- Job: the lower of two plates that clamp the four arms of a racing quadcopter. It also carries the nose and the camera cage.
- Datum: centre of the aircraft, x left, y aft.
- Arms lie on top, on headings 42.3° either side of the x axis. Each has M3 screws 12 and 33 mm out, driven from below; heads 5.7 mm across.
- Nose posts: M3 at (±14.5, −79).
- Camera cage: two upright walls 2 mm thick, inner faces at x = ±12.5. The camera's screws, tightened last, draw them inward. Their tabs, 7 mm long and 1.9 mm deep, point down at y = −69 and −46.
- Screws above that must be reached from below: four at (±15.25, ±15.25), which pass through head and all (5.7 mm), and two at (±15.5, −31), turned with a 2 mm key.
- Cooling air must reach a circuit board above the centre.
- Load: a hard landing presses one arm's root down with 140 N at its inner screw.
- Ground: 8 mm below the arms' undersides. Dry outdoor use.
- 3,000 a year.

The 140 N passes from the arm's root into the screw head directly below it. Over the head's 17 mm² ring that is 8 MPa, so 2 mm of 7075-T6 is ample and leaves 4 mm between the screw heads and the ground. The plate is milled in one set-up and anodised.

The outline is a strip 34 to 41 mm wide under the camera. It spreads into four wings that reach past the outer arm screws, because the arms lever there.

The cage tabs enter through-slots of 7.1 × 2.2 mm. Play is 0.05 mm on the inner side and 0.15 mm on the outer, so the walls locate on the inner faces. A round cutter leaves round corners, so each slot corner has a relief of 0.9 mm radius and the tab fits from end to end.

Holes of 6.2 mm pass the four screw heads, and 3.3 mm holes pass the key. An 11 mm hole in the centre and a vent ahead of it let air up to the board.

The model, in CadQuery:

```python
"""Bottom plate."""

import math
import cadquery as cq

MOTOR_X, MOTOR_Y = 82.5, 75
ARM_ANGLE = math.degrees(math.atan2(MOTOR_Y, MOTOR_X))
ROTORS = {  # the arm's heading, the turn seen from above (1 is anticlockwise), the heading of one blade
    "front left": (-ARM_ANGLE, -1, -110),
    "front right": (180 + ARM_ANGLE, 1, 66),
    "rear right": (180 - ARM_ANGLE, -1, 28),
    "rear left": (ARM_ANGLE, 1, 112),
}
BOTTOM_T = 2
PLATE_T = 2
M3_CLEAR = 3.3
NOSE_POSTS = [(s * 14.5, -79) for s in (1, -1)]
BODY_POSTS = [(s * x, y) for x, y in ((15.5, -31), (15.5, 31), (14, 80)) for s in (1, -1)]
STACK_PITCH = 30.5  # the standard M3 square of flight controllers
STACK_HEAD_HOLE = 6.2  # the stack screws pass through the bottom plate, head and all
STACK_HOLES = [(a * STACK_PITCH / 2, b * STACK_PITCH / 2) for a, b in ((1, -1), (-1, -1), (-1, 1), (1, 1))]
ARM_SCREWS = (12, 33)
NOSE_Y = -82.8
WINDOW_R = 0.8
BOTTOM_OUTLINE = [(17.7, NOSE_Y, 3.5), (17.7, -72, 20), (17, -60, 40), (20.5, -40, 20), (33, -22, 5), (19.5, -8, 10), (19.5, 8, 10), (33, 21, 4), (24, 31, 4), (11, 23, 8)]
BOTTOM_WINDOW = [(0, -75), (9, -62), (-9, -62)]
BOTTOM_VENT = [(8, -58), (8, -38)]
CENTRE_VENT, VENT_R = 11, 2  # these let air up to the speed controller
FRONT_VENT = [(9, -33), (9, -21), (0, -11)]
SIDE_X = 12.5  # inner face of the side plates
TABS = (-69, -46)
TAB_L = 7
RELIEF_R = 0.9
TAB_PLAY, TAB_OUTER_PLAY = 0.05, 0.15  # the pivot screws, tightened last, draw the side plates against the inner walls of their mortises


def outline(corners, radius=0):
    """A closed wire through corners (x, y) or (x, y, radius), each rounded."""
    points = [cq.Vector(c[0], c[1], 0) for c in corners]
    wire = cq.Workplane("XY")
    for i, corner in enumerate(corners):
        r = corner[2] if len(corner) > 2 else radius
        p = points[i]
        back = (points[i - 1] - p).normalized()
        ahead = (points[(i + 1) % len(points)] - p).normalized()
        half_angle = back.getAngle(ahead) / 2
        start = p + back * (r / math.tan(half_angle))
        middle = p + (back + ahead).normalized() * (r / math.sin(half_angle) - r)
        end = p + ahead * (r / math.tan(half_angle))
        wire = wire.lineTo(start.x, start.y) if i else wire.moveTo(start.x, start.y)
        wire = wire.threePointArc((middle.x, middle.y), (end.x, end.y))
    return wire.close()


def about_y(half):
    """A half outline, mirrored about the y axis."""
    return half + [(-x, *rest) for x, *rest in reversed(half) if x]


def polar(r, angle):
    return r * math.cos(math.radians(angle)), r * math.sin(math.radians(angle))


ARM_HEADINGS = [heading for heading, _, _ in ROTORS.values()]
ARM_HOLES = [polar(u, heading) for heading in ARM_HEADINGS for u in ARM_SCREWS]
MORTISE_L, MORTISE_W = TAB_L + 2 * TAB_PLAY, PLATE_T + TAB_PLAY + TAB_OUTER_PLAY
MORTISES = [(s * (SIDE_X - TAB_PLAY + MORTISE_W / 2), y) for s in (1, -1) for y in TABS]

plate = outline(about_y(BOTTOM_OUTLINE)).extrude(BOTTOM_T)
plate = plate.cut(outline(BOTTOM_WINDOW, WINDOW_R).extrude(BOTTOM_T))
for vent in (BOTTOM_VENT, FRONT_VENT):
    plate = plate.cut(outline(about_y(vent), VENT_R).extrude(BOTTOM_T))

x, y, r = MORTISE_W / 2, MORTISE_L / 2, RELIEF_R
mortise = (  # cutter reliefs let the tabs fit from end to end
    cq.Workplane("XY")
    .moveTo(-x, y)
    .lineTo(x, y)
    .threePointArc((x + r, y - r), (x, y - 2 * r))
    .lineTo(x, -y + 2 * r)
    .threePointArc((x + r, -y + r), (x, -y))
    .lineTo(-x, -y)
    .threePointArc((-x - r, -y + r), (-x, -y + 2 * r))
    .lineTo(-x, y - 2 * r)
    .threePointArc((-x - r, y - r), (-x, y))
    .close()
    .extrude(BOTTOM_T)
)
for mx, my in MORTISES:
    plate = plate.cut(mortise.translate((mx, my, 0)))

result = (
    plate.faces(">Z")
    .workplane(origin=(0, 0, 0))
    .hole(CENTRE_VENT)
    .pushPoints(NOSE_POSTS + ARM_HOLES)
    .hole(M3_CLEAR)
    .pushPoints(BODY_POSTS[:2])  # a hexagon key reaches the standoff screws above through these
    .hole(M3_CLEAR)
    .pushPoints(STACK_HOLES)
    .hole(STACK_HEAD_HOLE)
)
```
